A robot joint's gear drives the next link through this flange. Zero is the face where flange and link meet; plus is toward the gear.

- Gear: output face at 10.5 mm, bore 64.4 mm, free for 2 mm inside; twelve M4 threads on radius 36.5, first at 15°.
- Motor shaft bearing 30 x 42 x 7, from 5.5 to 12.5 mm, pushed by a wave spring that needs 1.6 mm behind it.
- Cable guard tube, 21 mm outside, pressed in; its end stops at −2.4 mm. Wires leave there and twist.
- Link: 64 mm bore, over 5 mm deep; 4 mm dowel on radius 36.5 at 0°, standing 5 mm out.
- A V-clamp grips both: lip 89.4 mm diameter, 2.7 mm thick, 15° back, neck 82.4 mm.
- 235 N m in twist or in tilting.
- Shaft and gear must share one centre.
- 9,000 a year.

I turn it from C45, which expands with the gear and the bearing and stands the clamp's pressure on a narrow lip. Drilling and blackening finish it.

One register, 64.39 mm across and 1.5 mm long, centres the flange in the gear with 0.005 mm of play on the radius at its full size. Turned to h6 it may be 0.019 mm smaller across, and the play in a 64.4 mm bore then reaches 0.0145 mm. The bearing seat is held to that register within 0.025 mm. The seat is 8.1 mm deep, enough for the spring behind the bearing.

The screws go in from the link's side. Their seats are 4.6 mm deep, so a 4 mm head lies 0.6 mm under the face and the two lips meet undisturbed; 5.9 mm of steel stays under each head. A 3 mm spigot finds the link's bore, and a 4.1 mm hole slips over the dowel.

The tube rests on a small lip whose outer mouth is rounded, because the wires rub there.

CAD program (FreeCAD, mm):

```python
"""Large output flange. The face where it meets the link, the brief's zero, lies at z = -68.5; plus z is toward the gear."""

import math

import FreeCAD as App
import Part
from FreeCAD import Vector

CLEAR = {2: 2.2, 3: 3.4, 4: 4.5, 5: 5.5, 6: 6.6, 8: 8.5}
SLIP = 0.02
TIGHT = 0.01
SNUG = 0.005  # on the radius: the least play of the register that centres the flange in the gear
LEAD, BREAK = 0.5, 0.3  # lead-in chamfer, broken edge


class WIDE_SEAM:
    pilot, dowel, neck, lip = 32, 36.5, 41.2, 44.7


LIP_T, LIP_ANGLE, LIP_ROOT = 2.7, 15, 0.5  # the clamp screws take 4 N m, which draws the lips together with 29 kN
DOWEL_L, DOWEL_SLIP = 10, 4.1
TUBE_LIP = 0.6


class LARGE:
    face, gear_z, pitch_r = -68.5, -58, 32
    screw, screws, output_circle, output_seat, cbore = 4, 12, 36.5, 4.6, 7.5
    front, front_z, preload = (30, 42, 7), -63, (35.4, 41.6, 0.6, 1.6)
    tube_hub, tube = 3, (18, 21)
    preload_z = front_z - preload[3]
    tube_z = face - tube_hub + TUBE_LIP


def tan(degrees):
    return math.tan(math.radians(degrees))


def spaced(count, first=0):
    return [first + 360 * k / count for k in range(count)]


def around(radius, angles, z=0):
    return [Vector(radius * math.cos(math.radians(angle)), radius * math.sin(math.radians(angle)), z) for angle in angles]


def section(points):
    """Half section through (radius, height) corners; a third number chamfers a corner or, if negative, rounds it."""
    corners = [Vector(point[0], 0, point[1]) for point in points]
    starts, middles, ends = [], [], []
    for k, corner in enumerate(corners):
        size = points[k][2] if len(points[k]) == 3 else 0
        before = (corners[k - 1] - corner).normalize()
        after = (corners[(k + 1) % len(corners)] - corner).normalize()
        half = before.getAngle(after) / 2
        reach = size if size >= 0 else -size / math.tan(half)
        starts.append(corner + before * reach)
        middles.append(corner + (before + after).normalize() * (abs(size) * (1 / math.sin(half) - 1)))
        ends.append(corner + after * reach)
    edges = []
    for k, point in enumerate(points):
        edges.append(Part.LineSegment(ends[k - 1], starts[k]).toShape())
        if len(point) == 3:
            if point[2] > 0:
                edges.append(Part.LineSegment(starts[k], ends[k]).toShape())
            else:
                edges.append(Part.Arc(starts[k], middles[k], ends[k]).toShape())
    return Part.Face(Part.Wire(edges))


def drilled(d, depth, place):
    """A blind hole that ends in the drill's point, up from its place."""
    point = Part.makeCone(d / 2, 0, 0.3 * d, place + Vector(0, 0, depth))
    return Part.makeCylinder(d / 2, depth, place).fuse(point)


def lip_height(seam, r):
    return LIP_T + (seam.lip - r) * tan(LIP_ANGLE)


def lip(seam, face, way):
    """Corners of a clamp lip from its face back to its neck; way is the side on which the piece lies."""
    return [(seam.lip, face, BREAK), (seam.lip, face + way * LIP_T), (seam.neck, face + way * lip_height(seam, seam.neck), -LIP_ROOT)]


def spigot(seam, face):
    return [(seam.pilot - SLIP, face - 3, LEAD), (seam.pilot - SLIP, face), *lip(seam, face, 1)]


def output_flange_profile(j):
    tube, seat, pilot, top = j.tube[1] / 2 - 2 * TIGHT, j.front[1] / 2, j.pitch_r + 0.2 - SNUG, j.gear_z + 1.5
    mouth, end = j.tube[0] / 2 + 0.1, j.face - j.tube_hub
    outside = [*spigot(WIDE_SEAM, j.face), (WIDE_SEAM.neck, j.gear_z, BREAK)]
    return [(mouth, end, -0.5), *outside, (pilot, j.gear_z), (pilot, top, BREAK), (seat, top, LEAD), (seat, j.preload_z),
            (tube, j.preload_z, BREAK), (tube, j.tube_z), (mouth, j.tube_z)]


def output_screws(j):
    return spaced(j.screws, 180 / j.screws)


j = LARGE

piece = section(output_flange_profile(j)).revolve(Vector(0, 0, 0), Vector(0, 0, 1), 360)

holes = []
for place in around(j.output_circle, output_screws(j), j.face):
    hole = Part.makeCylinder(CLEAR[j.screw] / 2, j.gear_z - j.face + 1, place)
    holes.append(hole.fuse(Part.makeCylinder(j.cbore / 2, j.output_seat, place)))
holes.append(drilled(DOWEL_SLIP, DOWEL_L / 2 + 1, Vector(WIDE_SEAM.dowel, 0, j.face)))

result = piece.cut(holes)
Part.show(result)
```
